- Thumb-side half of a prosthetic finger's first segment, split along its middle plane. Datum: knuckle axis, X to the tip, Y to the back.
- Knuckle: a fixed curved track, R12.5 to R15.7, 6.7 mm to this side, with a side groove from R13 to R14.65, 1 mm deep. This half hangs on it with about 2.4 kN.
- Middle joint at X 41: a 4.96 mm barrel, 4 kN on this half. A spring coil round it takes 3.5 mm from the middle plane; the next segment's cheek starts at 5.1 mm.
- Lock lever's pin: 3.01 mm, at (24.5, 3.8), 4.5 kN on this half. The lever fills 2.2 mm from the middle. The pin mustn't show outside.
- Link pin: 2.02 mm, at (46.4, 0.5).
- Release prop, a small rocker that holds the lever off its teeth: 1.5 mm hole, at (21, −4.8), from 3.2 to 5.6 mm off the middle plane. This half carries it and stops its heel at both ends of a 27° swing.
- The opposite half brings M2 screws at (34.2, 2) and (17.4, −7.5), reaching 3.2 mm into this one, and a 2 mm pin at (38.1, 4.7).
- Neighbouring finger: 23.5 mm away. Light weight matters.
- Sweat, washing. 1,500 a year.

Being a half lets a cutter reach behind the rail that hangs in the track's groove. The part is milled from 7075-T6 for its low mass, then hard-anodised for wear and sweat.

The rail is 1.45 mm thick, with 0.1 mm of play on each face. The outside is cut flat at 8.6 mm from the middle, well clear of the next finger.

At the middle joint the tongue is 5 mm deep, and the spring's pocket leaves 1.5 mm of bearing: 4 kN / (1.5 × 5) = 530 MPa, against about 700 MPa under a pin. The lever pin's seat is blind and 3.2 mm long, of which the chamfers leave 2.8 mm to bear: 4.5 kN / (2.8 × 3) = 540 MPa, under the same limit. The skin is kept full there to cover it.

The link pin's seat is blind too, with a 1 mm hole through which the pin is driven out. The M2 threads are 3.8 mm deep, so the screws clamp before they bottom.

CAD program (build123d, mm):

```python
"""Proximal radial half."""

import math
from bisect import bisect
from functools import cache
from itertools import accumulate
from build123d import *

PROXIMAL, MIDDLE = 41, 26  # knuckle to middle joint, middle joint to end joint
PLAY = 0.1  # between faces that slide
FULL_FLEXION = 85
TRACK_OUT = 15.7
TRACK_HALF = 6.7
GROOVE_IN, GROOVE_OUT, GROOVE_FLOOR = 13, 14.65, 5.7
RAIL_ENDS = (-27, 25)  # the grooves stop the straight finger, and run out at the palm end, where the phalanx slides on
SCREW_D = 2
SCREW_RIM = 0.2
STOP_TOP = 16.6
LINK_GAP = 1.45
KNUCKLE_PIN = 2.5
TIP_PIN = 2
PIN_TIGHT, PIN_PLAY, PIN_LEAD = 0.02, 0.1, 0.2  # the pins' oversize, their play in a bearing, and the chamfer on pins and seats
KNUCKLE_BORE, TIP_BORE = (pin + PIN_TIGHT + PIN_PLAY for pin in (KNUCKLE_PIN, TIP_PIN))  # each pin is tight in its link and turns in the track or phalanx
ANCHOR_R, ANCHOR_ANGLE = 11.6, 17  # knuckle link in the lug
MIDDLE_EAR, MIDDLE_EAR_R, MIDDLE_EAR_HALF, MIDDLE_EAR_ROOT = (7.8, -8.3), 2.5, 5, (11, -3)
DISTAL_EAR = (4.4, -6.5)
DISTAL_EAR_R = 1.8
EAR_ROOT_R = 3
CRANK_R, CRANK_ANGLE, CRANK_PIN, KNOCK_OUT = 5.4, 5, 8, 1  # tip link in the proximal tongue, its pin's length, and the hole through which that is driven out
BARREL_D = 5
TONGUE_BORE = BARREL_D + 0.03  # the barrel's bearing in the proximal phalanx, which the anodic coat closes to size
CHEEK, TONGUE_HALF, TONGUE_EDGE = 6.2, 5, 2.2
PROXIMAL_TONGUE = 7.15
FORK_PLAY = 0.2
RELIEF = 103
LEVER_PIVOT = (24.5, 3.8)
LEVER_TRAVEL = 14
LEVER_UNDER = 6.6
BOSS_HALF = 2.2
LEVER_SEAT = 3
LEVER_SUNK = 5.5
WINDOW_HALF = 5.6
BEARING_FACE = [(21.4, 1.8), (21.4, 4.8)]  # the rear of the pin's bearings, which leans forward above this
BUTTON_X = 31
BUTTON_R = 4.3
BUTTON_EDGE = 0.9
BUTTON_GAP = 0.4
RECESS_AHEAD, RECESS_EDGE = 0.5, 1.2  # the button swings forward as it sinks
PROP_PIVOT = (21, -4.8)
PROP_TIP = 0.6
PROP_SWING = 27
PROP_HEEL = 3
PROP_ROOM = 2.35
HEEL_IDLE = 33
STUB_D = 1.4
STUB_END = 2
COIL_D, WIRE_W = 6.15, 1  # flat spring-hard wire, EN 10270-3, wound on edge, which thickens it inside to just under the pitch; stress-relieved after coiling
COIL_ROOM = 3.7
COIL_HALF = 3.5
RETURN_LEGS, RETURN_ANGLE, RETURN_PRELOAD = (6.5, 10), 125, 60  # fixed and moving leg, where the fixed one leaves the coil, and the wind in the straight finger
TIP_LEGS, TIP_ANGLE, TIP_PRELOAD = (4.6, 6.2), 88.5, 62
SPRING_X = 30
SPRING_SEAT = 0.9
SPRING_D = 3
TIES, TIE_LENGTHS, TIE_BOSS = [(34.2, 2), (17.4, -7.5)], (8, 10), 1.8  # in its back and in its palm wall, and the boss round the latter
TIE_PAD = 4
TIE_REACH, TIE_TAP, TIE_DEPTH, TIE_CORE = 3.2, 3.8, 4.4, 1.6  # how far screw, tap and drill go into the radial half, and the drill's size
ROLL_AT, ROLL_DEPTH = (38.1, 4.7), 3.2
ROLL_D = 2
PROXIMAL_SKIN = [(10, -10.6, 10.4, 11, 3.2, 3), (16, -9.5, 9.3, 9.3, 3.4, 2.9), (22, -8.9, 8.3, 8.1, 4.4, 2.7), (28, -8.1, 7.6, 7.35, 3.6, 2.6),
                 (35, -7.5, 7.5, 7.45, 2.9, 2.6), (43, -7.4, 7.7, 7.6, 2.8, 2.6)]  # full round the lever pin, to cover its blind seat
FACET, BASE_ENDS = 8.6, (-30, 31)
FLOOR, NECK_END, WAY_ROOF = [(12, -8.2), (25, -6.8)], 27.3, 0.5  # inside the proximal phalanx


def polar(r, angle, about=(0, 0)):
    return about[0] + r * math.cos(math.radians(angle)), about[1] + r * math.sin(math.radians(angle))


def heading(a, b):
    return math.degrees(math.atan2(b[1] - a[1], b[0] - a[0]))


def turned(point, angle, about=(0, 0)):
    return polar(math.dist(about, point), heading(about, point) + angle, about)


def corner(a, b, side_a, side_b):
    """The angle at a in a triangle on a and b with those two other sides."""
    base = math.dist(a, b)
    return math.degrees(math.acos((base ** 2 + side_a ** 2 - side_b ** 2) / (2 * base * side_a)))


ANCHOR, CRANK, PIP, DIP = polar(ANCHOR_R, ANCHOR_ANGLE), polar(CRANK_R, CRANK_ANGLE), (PROXIMAL, 0), (MIDDLE, 0)
KNUCKLE_LINK = math.dist(ANCHOR, (PROXIMAL + MIDDLE_EAR[0], MIDDLE_EAR[1]))
TIP_LINK = math.dist(CRANK, (MIDDLE + DISTAL_EAR[0], DISTAL_EAR[1]))


def driven(bend, anchor, joint, ear, link):
    """How far a crossed link bends the next joint when this one is bent."""
    pin = turned(anchor, bend)
    return heading((0, 0), ear) - (heading(joint, pin) % 360 - 360 + corner(joint, pin, math.hypot(*ear), link))


def bends(knuckle):
    middle = driven(knuckle, ANCHOR, PIP, MIDDLE_EAR, KNUCKLE_LINK)
    return knuckle, middle, driven(middle, CRANK, DIP, DISTAL_EAR, TIP_LINK)


BUTTON_FLOOR = turned((BUTTON_X + BUTTON_R - BUTTON_EDGE, LEVER_UNDER + BUTTON_EDGE), -LEVER_TRAVEL, LEVER_PIVOT)[1] - BUTTON_EDGE
CLEAR = STOP_TOP + 0.2  # what passes over the track's stops keeps outside this radius
COIL_R = (COIL_D + WIRE_W) / 2
TIE_HEADS = [(*tie, length - TIE_REACH) for tie, length in zip(TIES, TIE_LENGTHS)]  # the one in the back lies under the fork's cheek
TIE_SEATS = [(x, y, top - SCREW_RIM) for x, y, top in TIE_HEADS]


def leg_angle(ear, radius):
    """Where a spring's moving leg leaves its coil, to bear on the back of an ear."""
    return heading((0, 0), ear) + math.degrees(math.acos((COIL_R + radius) / math.hypot(*ear)))


COILS = {1: (RETURN_LEGS, (RETURN_ANGLE, leg_angle(MIDDLE_EAR, MIDDLE_EAR_R)), RETURN_PRELOAD), 2: (TIP_LEGS, (TIP_ANGLE, leg_angle(DISTAL_EAR, DISTAL_EAR_R)), TIP_PRELOAD)}


def rail(start, end, play=0):
    """A groove of the track, or the rail that runs in it, with round ends."""
    middle = (GROOVE_IN + GROOVE_OUT) / 2
    with BuildSketch() as plan:
        SlotArc(Edge.make_three_point_arc(*(polar(middle, a) for a in (start, (start + end) / 2, end))), GROOVE_OUT - GROOVE_IN - 2 * play)
    return plan.sketch


def arm(a, radius_a, b, radius_b):
    """Two circles and what lies between them."""
    way, lean = heading(a, b), math.degrees(math.acos((radius_a - radius_b) / math.dist(a, b)))
    p, q, r, s = polar(radius_a, way + lean, a), polar(radius_b, way + lean, b), polar(radius_b, way - lean, b), polar(radius_a, way - lean, a)
    return Face(Wire([Edge.make_line(p, q), Edge.make_three_point_arc(q, polar(radius_b, way, b), r), Edge.make_line(r, s),
                      Edge.make_three_point_arc(s, polar(radius_a, way + 180, a), p)]))


def spaced(rows, steps, count):
    """Rows at even steps, on curves that pass through the given ones and never overshoot them."""
    rates = [[(v - u) / h for u, v in zip(a, b)] for a, b, h in zip(rows, rows[1:], steps)]
    slopes = [rates[0], *([2 * p * q / (p + q) if p * q > 0 else 0 for p, q in zip(a, b)] for a, b in zip(rates, rates[1:])), rates[-1]]
    run, out = [0, *accumulate(steps)], []
    for i in range(count):
        k = min(bisect(run, s := run[-1] * i / (count - 1)), len(steps)) - 1
        t, h = (s - run[k]) / steps[k], steps[k]
        out.append([(1 + 2 * t) * (1 - t) ** 2 * a + t * (1 - t) ** 2 * h * p + t * t * (3 - 2 * t) * b + t * t * (t - 1) * h * q
                    for a, b, p, q in zip(rows[k], rows[k + 1], slopes[k], slopes[k + 1])])
    return out


def section(x, low, high, half, palm, back, lean):
    """A phalanx's outline across X, widest on its axis."""
    fine, middle = [], min(max(0, low + 1), high - 1)
    for k in range(401):
        t, (reach, power) = k * math.pi / 400, (high - middle, back) if k < 200 else (low - middle, palm)
        y = middle + reach * abs(math.cos(t)) ** (2 / power) * (k != 200)
        fine.append(Vector(x + lean * y, y, half * math.sin(t) ** (2 / power) if 0 < k < 400 else 0))
    run = [0, *accumulate((b - a).length for a, b in zip(fine, fine[1:]))]
    spots = [(bisect(run, s := run[-1] * k / 12) - 1, s) for k in range(1, 12)]
    points = [fine[0], *(fine[i] + (fine[i + 1] - fine[i]) * ((s - run[i]) / (run[i + 1] - run[i])) for i, s in spots), fine[-1]]
    speed = min(run[-1] / 12, 1.5 * half)
    return Wire([Edge.make_spline([(p.X, p.Y, side * p.Z) for p in points], [(0, 0, side * speed), (0, 0, -side * speed)], parameters=list(range(13)), scale=False) for side in (1, -1)])


def skin(rows, count=12, lean=0):
    steps = [math.hypot(b[0] - a[0], b[3] - a[3]) for a, b in zip(rows, rows[1:])]
    return Solid.make_loft([section(*row, lean) for row in spaced(rows, steps, count)])


def barrel(radius, half, edge, run_out=()):
    """A joint's barrel with rounded edges, run out straight in the given directions."""
    with BuildPart() as part:
        with BuildSketch():
            Circle(radius)
            for way, length in run_out:
                with Locations(polar(length / 2, way)):
                    Rectangle(length, 2 * radius, rotation=way)
        extrude(amount=half, both=True)
        fillet([e for e in part.edges() if abs(abs(e.center().Z) - half) < 1e-6 and math.hypot(e.center().X, e.center().Y) < max([radius + 0.1, *(n - 0.1 for _, n in run_out)])], edge)
    return part.part


@cache
def proximal_skin():
    return skin(PROXIMAL_SKIN)


def button_round(radius, floor, edge):
    """The round of the button, or of its recess."""
    with BuildPart() as part:
        with BuildSketch(Plane.ZX.offset(floor)):
            with Locations((0, BUTTON_X)):
                Circle(radius)
        extrude(amount=10)
        fillet(part.edges().sort_by(Axis.Y)[0], edge)
    return part.part


@cache
def proximal_half(stock, pad=False):
    full = bends(FULL_FLEXION)[1]
    relief = CHEEK + FORK_PLAY
    touch = polar(relief, -90 - RELIEF, PIP)
    (fixed_leg, _), (fixed, moving), _ = COILS[1]
    leg = polar(COIL_R, fixed, PIP)
    leg_end = polar(fixed_leg + 0.5, fixed + 90, leg)
    coil = polar(COIL_ROOM, moving, PIP)
    (rear, _), (front, _) = FLOOR
    ear, ear_root = (turned((PROXIMAL + x, y), -full, PIP) for x, y in (MIDDLE_EAR, MIDDLE_EAR_ROOT))
    with BuildPart() as half:
        add(proximal_skin())
        if pad:  # under the palm screw's head
            with Locations(TIES[1]):
                Cylinder(TIE_PAD / 2, TIE_SEATS[1][2], align=(Align.CENTER, Align.CENTER, Align.MIN))
        with BuildSketch():  # the outline from the side
            Polygon((0, 0), polar(30, BASE_ENDS[0]), (PROXIMAL + 0.1, -15), (PROXIMAL + 0.1, 15), polar(30, BASE_ENDS[1]), align=None)
            Circle(GROOVE_IN + PLAY + 0.02, mode=Mode.SUBTRACT)
            Polygon(touch, polar(20, -RELIEF, touch), (50, -20), (50, touch[1]), align=None, mode=Mode.SUBTRACT)
        extrude(amount=FACET, mode=Mode.INTERSECT)
        with BuildSketch(Plane.XY.offset(TONGUE_HALF)):  # room for the fork's cheek
            with Locations(PIP):
                Circle(relief)
        extrude(amount=5, mode=Mode.SUBTRACT)
        add(Pos(*PIP) * (barrel(PROXIMAL_TONGUE, TONGUE_HALF, TONGUE_EDGE, [(270 - RELIEF, 9)]) & Solid.make_box(40, 40, 10, Plane((-20, -20, 0)))))
        with Locations((38, 13.7, 0)):  # the scoop in front of the button
            Sphere(7, rotation=(0, 90, 0), mode=Mode.SUBTRACT)
        with BuildSketch():  # the track's outer lip runs between the rail and the bearing face
            Circle(TRACK_OUT + PLAY)
            add(rail(*RAIL_ENDS, PLAY), mode=Mode.SUBTRACT)
        extrude(amount=TRACK_HALF + PLAY, mode=Mode.SUBTRACT)
        with BuildSketch():
            Circle(TRACK_OUT)
        extrude(amount=GROOVE_FLOOR + PLAY, mode=Mode.SUBTRACT)
        with BuildSketch():  # the hollow base, open to the back for the lever
            Circle(CLEAR)
            Polygon(*FLOOR[:1], (PROP_PIVOT[0], PROP_PIVOT[1] - PROP_ROOM), polar(PROP_ROOM, 45, PROP_PIVOT), *BEARING_FACE, polar(8, 90 - LEVER_TRAVEL, BEARING_FACE[1]), (rear, 12), align=None)
            for swing in (0, PROP_SWING):  # the notch whose two faces stop the prop's heel
                add(arm(PROP_PIVOT, PROP_ROOM, polar(PROP_HEEL + 0.2, HEEL_IDLE - swing, PROP_PIVOT), PROP_TIP - 0.1))
            Polygon(PROP_PIVOT, *(polar(PROP_HEEL + 1.4, HEEL_IDLE - s, PROP_PIVOT) for s in (PROP_SWING, 0)), align=None)
            with Locations(TIES[1]):
                Circle(TIE_BOSS, mode=Mode.SUBTRACT)
        extrude(amount=WINDOW_HALF, mode=Mode.SUBTRACT)
        with BuildSketch():  # the lever's boss, between the two bearings of its pin
            Polygon((CLEAR, WAY_ROOF), (NECK_END, WAY_ROOF), (NECK_END, BUTTON_FLOOR), (BUTTON_X, BUTTON_FLOOR), (BUTTON_X, 12), (CLEAR, 12), align=None)
            Circle(CLEAR + 0.5)  # room for the shank of the cutter that forms the rail
        extrude(amount=BOSS_HALF + PLAY, mode=Mode.SUBTRACT)
        with BuildSketch():  # its neck, over them
            top = polar(LEVER_UNDER - LEVER_PIVOT[1] - PLAY, 90 - LEVER_TRAVEL, LEVER_PIVOT)
            Polygon((CLEAR, top[1]), top, polar(6, -LEVER_TRAVEL, top), (BUTTON_X, 12), (CLEAR, 12), align=None)
        extrude(amount=COIL_HALF, mode=Mode.SUBTRACT)
        add(Pos(RECESS_AHEAD, 0) * button_round(BUTTON_R + BUTTON_GAP, BUTTON_FLOOR, RECESS_EDGE), mode=Mode.SUBTRACT)
        with BuildSketch():  # the lever spring's seat
            with Locations((SPRING_X, SPRING_SEAT)):
                Rectangle(SPRING_D + 1.6, 4, align=(Align.CENTER, Align.MIN))
        extrude(amount=SPRING_D / 2 + 0.15, mode=Mode.SUBTRACT)
        with BuildSketch():  # the way of the knuckle link and the return spring
            Polygon((CLEAR, WAY_ROOF), (PROP_PIVOT[0], PROP_PIVOT[1] - PROP_ROOM), FLOOR[1], (front, -12), polar(14, moving - 90, coil), coil, leg, leg_end, (NECK_END, WAY_ROOF), align=None)
            with Locations(PIP):
                Circle(COIL_ROOM)
        extrude(amount=COIL_HALF, mode=Mode.SUBTRACT)
        with BuildSketch():  # the middle phalanx's ears land here at full flexion
            add(arm(ear, MIDDLE_EAR_R, ear_root, EAR_ROOT_R + 0.4))
        extrude(amount=MIDDLE_EAR_HALF + FORK_PLAY, mode=Mode.SUBTRACT)
        with BuildSketch():  # the slot for the tip link
            Polygon(PIP, (PROXIMAL, -9), (PROXIMAL + 9, -9), polar(12, 60, PIP), align=None)
        extrude(amount=LINK_GAP, mode=Mode.SUBTRACT)
        with Locations(ROLL_AT):
            Cylinder(ROLL_D / 2, 2 * ROLL_DEPTH, mode=Mode.SUBTRACT)
        with Locations((*PROP_PIVOT, STUB_END)):
            Cylinder(STUB_D / 2, WINDOW_HALF - STUB_END, align=(Align.CENTER, Align.CENTER, Align.MIN))
        with Locations(PIP):
            Cylinder((TONGUE_BORE - stock) / 2, 20, mode=Mode.SUBTRACT)
    return half.part


PHALANX_PINS = [(LEVER_PIVOT, LEVER_SEAT, LEVER_SUNK), ((PROXIMAL + CRANK[0], CRANK[1]), TIP_BORE, CRANK_PIN / 2)]  # place, seat and its depth in the radial half
stock = 0

with BuildPart() as half:
    add(mirror(proximal_half(stock), Plane.XY, mode=Mode.PRIVATE))
    for (place, seat, deep), left, mouth in zip(PHALANX_PINS, (stock, 0), (BOSS_HALF + PLAY, LINK_GAP)):  # each pin stops on the floor of its seat
        with Locations(place):
            Cylinder((seat - left) / 2, 2 * deep, mode=Mode.SUBTRACT)
        with Locations((*place, -mouth)):
            Cone(seat / 2, seat / 2 + PIN_LEAD, PIN_LEAD, align=(Align.CENTER, Align.CENTER, Align.MAX), mode=Mode.SUBTRACT)
    with Locations(PHALANX_PINS[1][0]):
        Cylinder(KNOCK_OUT / 2, 20, mode=Mode.SUBTRACT)
    with Locations(*TIES):
        Hole(SCREW_D / 2, TIE_TAP)
        Hole(TIE_CORE / 2, TIE_DEPTH)

result = half.part
```
